The fork ends a welding robot's forearm and carries the tilting wrist; 400 a year. Distances are from the tilt axis. The forearm's face lies 280 mm behind it: a 94 mm spigot, eight M6 screws on 117 mm, a 4 mm pin. From the mid-plane, the tilt reducer seats 54 mm out on one side: 74 mm body, 95 mm flange, twelve M3 screws on 84 mm. A bearing, 100 mm outside and 10 wide, sits 55 mm out on the other. The wrist is 119 mm wide, but only 90 within 59 mm of the axis; it tilts ±115° and sweeps 102 mm back. A motor 60 mm square and 148 long lies across, 157.5 mm behind the axis, on a plate with four M5 screws on 40 × 88, 71 mm out; a belt joins it to the reducer. A block on two M4 screws, 22 mm apart and 108 mm behind the axis, tightens the belt. Leads enter from the forearm, and two clips hold them, each on an M5 screw. The fork with its covers must pass a 280 mm square opening. In a crash, 800 N m bends the rear joint.

Motor, belt, reducer, bearing and leads need one stiff, hollow body, so this is a cored sand casting in A356, milled on its seats.

Seen from the side it is an oval, 152 mm high, round the tilt axis and the motor. It is 176 mm wide, which leaves room for covers within the opening. Each side has a pocket 19 mm deep: one for the belt, one for leads. A pocket's floor is only 7 mm thick over the gap, but the rim round it, about 12 mm wide, stiffens the cheek and takes twelve M4 cover screws.

The gap between the cheeks is 124 mm, 2.5 mm clear of the wrist each side. It ends 104 mm behind the axis, 2 mm beyond the wrist's sweep. Inside the gap each cheek is thickened round its seat, to 47 mm from the mid-plane, which is 2 mm clear of the wrist's narrow hub.

The motor passes through a window in both pockets. At the rear, the M6 screws see 4 × 800 / (8 × 0.117) = 3.4 kN each, well below their preload.

The part in FreeCAD (millimetres):

```python
"""Wrist fork."""

import math

import FreeCAD as App
import Part
from FreeCAD import Vector

FOREARM = 1055  # J3 to J5, along the forearm
ZERO_PIN = 6  # at each joint's zero, a gauge pin passes through one link into the next
DRAFT = math.tan(math.radians(1.5))  # on cast walls
STOCK = 3  # cast on where a face is machined
LEAD = 0.5  # lead-in chamfer
PRESS = 0.02  # interference of dowels and of the bearings' inner rings, on seats that are reamed or ground
FLOAT = 0.3  # between a bearing's sliding outer ring and its shoulder, since the reducer locates the shaft
PITCH = {3: 0.5, 4: 0.7, 5: 0.8, 6: 1}

PILOT = 4
J5_UNIT = {"od": 95, "flange": 8, "pcd": 84, "screw": 3, "body": 74, "out_z": 19}  # size 20, hollow
WAVE_SCREWS = 12
ARM_BEARING = (80, 100, 10)
SMALL_PIN = (4, 12)
SMALL_CLIP_SIDE = 13  # the bundle's axis, from the screw and above the seat
COLLAR_R = 67
FORK_X = 775  # the tube's front joint face, from J3
TUBE_PCD, TUBE_PILOT = (123, 117), (106, 94)
FORK_R, FORK_Z, FORK_GAP, FORK_BRIDGE, NECK_R = 76, 88, 62, -104, 65
FORK_BACK = FORK_X - FOREARM
POCKET_R, POCKET_Z, CHEEK_R, CHEEK_Z = 62, 69, 57, 47
J5_CENTRES, J5_PAD, J5_OUT = 157.5, 71, 43
J5_SEAT = J5_OUT + J5_UNIT["out_z"] - J5_UNIT["flange"]
STUB_SEAT = -55
LEAD_CLIP_AT = (-107, -42)
NECK_FIN, NECK_CLIP_AT = -228, (22, -8)  # fin in the neck for the J5 leads' clip
J5_ZERO = (68.5, 0)
OVAL_SCREW_R = 68.5
PLATE_SLOTS = (40, 88)
JACK_X = -108
JACK_HOLES = 22


def circle_of(pcd, count, start=0, at=(0, 0)):
    angles = [math.radians(start + 360 * k / count) for k in range(count)]
    return [(at[0] + pcd / 2 * math.cos(a), at[1] + pcd / 2 * math.sin(a)) for a in angles]


def corners(w, h):
    return [(sx * w / 2, sy * h / 2) for sx, sy in ((-1, -1), (1, -1), (1, 1), (-1, 1))]


def oblong(x0, x1, y0, y1, r):
    """The corner discs of a rounded rectangle."""
    return [(x0 + r, y0 + r, r), (x1 - r, y0 + r, r), (x1 - r, y1 - r, r), (x0 + r, y1 - r, r)]


def grown(discs, by):
    return [(x, y, r + by) for x, y, r in discs]


def arcs(discs):
    """Start, middle and end of each arc of a band laid anticlockwise round discs (x, y, r)."""
    ways = [
        math.atan2(b[1] - a[1], b[0] - a[0]) - math.acos((a[2] - b[2]) / math.dist(a[:2], b[:2]))
        for a, b in zip(discs, discs[1:] + discs[:1])
    ]
    out = []
    for k, (x, y, r) in enumerate(discs):
        sweep = (ways[k] - ways[k - 1]) % math.tau
        out.append([(x + r * math.cos(a), y + r * math.sin(a)) for a in (ways[k - 1], ways[k - 1] + sweep / 2, ways[k])])
    return out


def outline(discs, z=0):
    """The wire of that band."""
    if len(discs) == 1:
        x, y, r = discs[0]
        return Part.Wire(Part.Circle(Vector(x, y, z), Vector(0, 0, 1), r).toShape())
    bends = [[Vector(x, y, z) for x, y in bend] for bend in arcs(discs)]
    edges = []
    for a, b in zip(bends, bends[1:] + bends[:1]):
        edges += [Part.Arc(*a).toShape(), Part.LineSegment(a[2], b[0]).toShape()]
    return Part.Wire(edges)


def prism(discs, z0, z1, plane=App.Placement()):
    solid = Part.Face(outline(discs, z0)).extrude(Vector(0, 0, z1 - z0))
    return solid.transformed(plane.toMatrix())


def tapered(levels, rounds=(0, 0)):
    """A solid through levels (z, discs), with its first and last edge rounded."""
    solid = Part.makeLoft([outline(discs, z) for z, discs in levels], True, True)
    for (z, _), r in zip((levels[0], levels[-1]), rounds):
        if r:
            edges = [e for e in solid.Edges if all(abs(p.z - z) < 1e-4 for p in (e.CenterOfMass, e.Vertexes[0].Point))]
            solid = solid.makeFillet(r, edges)
    return solid


def drafted(discs, z0, z1, parting=None, rounds=(0, 0), slope=DRAFT):
    """A cast prism from z0 to z1 that is widest at the parting (z0 if none is given)."""
    heights = [z0, z1] if parting is None else [z0, parting, z1]
    return tapered([(z, grown(discs, -slope * abs(z - heights[-2]))) for z in heights], rounds)


def round_body(points, plane=App.Placement()):
    """Half a section (radius, height), revolved about the plane's normal."""
    profile = Part.makePolygon([Vector(r, 0, z) for r, z in points + points[:1]])
    solid = Part.Face(profile).revolve(Vector(0, 0, 0), Vector(0, 0, 1), 360)
    return solid.transformed(plane.toMatrix())


def seat(plane, steps, lead=LEAD):
    """The room of a stepped bore (diameter, depth) under a face, with a lead-in."""
    points, top = [(0, STOCK), (steps[0][0] / 2 + lead, STOCK), (steps[0][0] / 2 + lead, 0)], -lead
    for d, depth in steps:
        points, top = points + [(d / 2, top), (d / 2, -depth)], -depth
    return round_body(points + [(0, top)], plane)


def facing(way, at, centre=(0, 0)):
    """A plane that looks along +X, -Z and so on, at that coordinate. Its x and y are the other two axes in order; y turns round where the hand demands it."""
    k = "XYZ".index(way[1])
    origin, normal = centre[:k] + (at,) + centre[k:], [0, 0, 0]
    normal[k] = 1 if way[0] == "+" else -1
    x, z = Vector(0, 1, 0) if k == 0 else Vector(1, 0, 0), Vector(*normal)
    return App.Placement(Vector(*origin), App.Rotation(x, z.cross(x), z, "ZXY"))


def holes(face, points, d, depth, pitch=0, through=False):
    """The tools for a pattern of holes under a face; tapped if it has a pitch."""
    r = d / 2
    core = round(d - pitch + 0.01, 1) / 2 if pitch else r
    drilled = depth + (0 if through else 3 * pitch)
    under = [(core, -depth), (core, -drilled)] if drilled > depth else []
    profile = [(0, 1.5), (r, 1.5), (r, -depth)] + under + [(0, -drilled - (0 if through else 0.6 * core))]
    return [round_body(profile, face * App.Placement(Vector(x, y, 0), App.Rotation())) for x, y in points]


def tapped(face, points, m, depth, through=False):
    return holes(face, points, m, depth, PITCH[m], through)


def gauged(face, at, depth, through=False):
    return holes(face, [at], ZERO_PIN, depth, through=through)


SIDE = facing("-Y", 0)


def oval(r):
    return [(-J5_CENTRES, 0, r), (0, 0, r)]


OVAL_SCREWS = [(-k * J5_CENTRES / 3, s * OVAL_SCREW_R) for k in range(4) for s in (-1, 1)]
for at, start in (((0, 0), -25), ((-J5_CENTRES, 0), 155)):
    for a in (start, start + 50):
        OVAL_SCREWS += circle_of(2 * OVAL_SCREW_R, 1, a, at)
FORK_FACE, J5_FACE, J5_PAD_FACE = facing("-X", FORK_BACK), facing("+Z", POCKET_Z), facing("+Z", J5_PAD, (-J5_CENTRES, 0))
STUB_FACE, NECK_FIN_FACE = facing("-Z", -POCKET_Z), facing("-X", NECK_FIN, NECK_CLIP_AT)
J5_STEPS = [(J5_UNIT["od"] + 2, POCKET_Z - J5_SEAT), (J5_UNIT["body"], POCKET_Z - CHEEK_Z + 1)]
STUB_STEPS = [(ARM_BEARING[1], POCKET_Z + STUB_SEAT + FLOAT), (ARM_BEARING[1] - 7, POCKET_Z - CHEEK_Z + 1)]
FORK_STEPS = [(TUBE_PILOT[1], PILOT)]
J5_PAD_EDGE = oblong(-30, JACK_X + J5_CENTRES + 12, -53, 53, 14)
J5_WINDOW = oblong(-J5_CENTRES - 48, -J5_CENTRES + 35, -35, 35, 8)
FORK_HOLES = {
    "tube": tapped(FORK_FACE, circle_of(TUBE_PCD[1], 8, 22.5), 6, 14),
    "pin": holes(FORK_FACE, circle_of(TUBE_PCD[1], 1), SMALL_PIN[0] - PRESS, 9),
    "near cover": tapped(facing("+Z", FORK_Z), OVAL_SCREWS, 4, 9),
    "far cover": tapped(facing("-Z", -FORK_Z), OVAL_SCREWS, 4, 9),
    "J5 case": tapped(facing("+Z", J5_SEAT), circle_of(J5_UNIT["pcd"], WAVE_SCREWS), J5_UNIT["screw"], J5_SEAT - CHEEK_Z, True),
    "J5 plate": tapped(J5_PAD_FACE, corners(*PLATE_SLOTS), 5, J5_PAD - FORK_GAP + 2, True),
    "jack": tapped(facing("+Z", J5_PAD, (JACK_X, 0)), [(0, s * JACK_HOLES / 2) for s in (-1, 1)], 4, 9),
    "clip": tapped(STUB_FACE, [(LEAD_CLIP_AT[0], -LEAD_CLIP_AT[1] - SMALL_CLIP_SIDE)], 5, 8),
    "neck clip": tapped(NECK_FIN_FACE, [(0, -SMALL_CLIP_SIDE)], 5, 8, True),
    "zero": gauged(facing("-Z", -FORK_Z), J5_ZERO, FORK_Z - FORK_GAP, True),
}
FORK_SLOT = oblong(FORK_BRIDGE, FORK_R + 60, -FORK_GAP, FORK_GAP, 14)  # seen from below


def upright_ellipse(x_radius, y_radius):
    return Part.Ellipse(Vector(0, y_radius, 0), Vector(-x_radius, 0, 0), Vector(0, 0, 0))


def fork_body():
    sections = [
        (FORK_BACK + 10, Part.Circle(Vector(0, 0, 0), Vector(0, 0, 1), NECK_R)),
        (FORK_BACK + 50, upright_ellipse(NECK_R + 1, NECK_R + 5)),
        (-J5_CENTRES, upright_ellipse(FORK_R - 3, FORK_Z - 4)),
    ]
    wires = [Part.Wire(curve.toShape()).transformed(facing("+X", x).toMatrix()) for x, curve in sections]
    neck = Part.makeLoft(wires, True, False, False, 8)
    collar = round_body([(0, 9), (COLLAR_R, 2), (COLLAR_R, -9), (NECK_R - 3, -14), (0, -14)], FORK_FACE)
    body = drafted(oval(FORK_R), -FORK_Z - STOCK, FORK_Z + STOCK, 0)
    body = body.fuse(neck).fuse(collar).removeSplitter()
    for s in (-1, 1):  # belt pocket and cable pocket
        body = body.cut(drafted(oval(POCKET_R), s * (FORK_Z + STOCK), s * POCKET_Z, rounds=(0, 3)))
    pad = drafted(J5_PAD_EDGE, POCKET_Z - 1, J5_PAD + STOCK).translated(Vector(-J5_CENTRES, 0, 0))
    return body.fuse(pad).removeSplitter()


def fork_slot():
    """The room between the cheeks."""
    slot = prism(FORK_SLOT, -FORK_R - 30, FORK_R + 30, SIDE)
    for s in (-1, 1):
        slot = slot.cut(drafted([(0, 0, CHEEK_R + 2)], s * (FORK_GAP + 1), s * CHEEK_Z, slope=0.15))
    return slot


def fork_room():
    discs = [(-J5_CENTRES, 0, FORK_R - 10), (FORK_BRIDGE - 20, -FORK_R + 22, 11), (FORK_BRIDGE - 20, FORK_R - 22, 11)]
    room = tapered([(z, discs) for z in (-FORK_GAP + 1, FORK_GAP - 1)], rounds=(5, 5))
    bore_r = TUBE_PILOT[1] / 2 - 4
    bore = round_body([(0, 10), (bore_r, 10), (bore_r, -18), (NECK_R - 9, -30), (NECK_R - 8, -90), (0, -90)], FORK_FACE)
    window = prism(J5_WINDOW, -J5_PAD - STOCK - 1, J5_PAD + STOCK + 1)
    fin = prism([(0, -2, 8), (0, -NECK_R, 8)], -8, 0, NECK_FIN_FACE)
    return room.fuse(bore).fuse(window).removeSplitter().cut(fin)


fork = fork_body().cut(fork_slot()).cut(fork_room())
fork = fork.common(Part.makeBox(400, 200, 2 * FORK_Z, Vector(FORK_BACK, -100, -FORK_Z)))
fork = fork.cut(prism(grown(J5_PAD_EDGE, 1), 0, 2 * STOCK, J5_PAD_FACE))  # takes the stock off the cast pad
for face, steps in ((J5_FACE, J5_STEPS), (STUB_FACE, STUB_STEPS), (FORK_FACE, FORK_STEPS)):
    fork = fork.cut(seat(face, steps))
fork = fork.cut([tool for tools in FORK_HOLES.values() for tool in tools])

result = fork.removeSplitter()
Part.show(result)
```
